Under the fixed iron core of an AC contactor, something soft has to take up the height tolerances and soften the blow each time the armature lands. The core's underside is 24 x 50 mm and sits in a plastic pocket of 24.3 x 50.3, 2.0 above the pocket's floor. A clamped coil former holds the core down from above, so the piece must keep pressing the core up against it. It lives beside a coil guarded by a 130 °C thermal fuse. The yearly need is 40,000.

A sheet of silicone foam does both jobs and stands the coil's heat, which common soft foams would not.

It is 3 thick in a space of 2.0, so it is squeezed by a third. That keeps the core against the coil former when core, pocket and former vary by a few tenths, and still leaves foam to give under the armature's blow.

The outline is 23 x 49, about 0.65 inside the pocket all round. It drops in by hand and has room to spread. A flat rectangle with corners of 1 comes straight off a steel-rule die, with no mould to pay for.

CAD program (CadQuery, mm):

```python
"""Cushion."""

import cadquery as cq

STACK = 24
CORE_L = 50
CUSHION_T = 3  # squeezed by a third under the core

result = (
    cq.Workplane("XY")
    .rect(STACK - 1, CORE_L - 1)
    .extrude(CUSHION_T)
    .edges("|Z")
    .fillet(1)
)
```
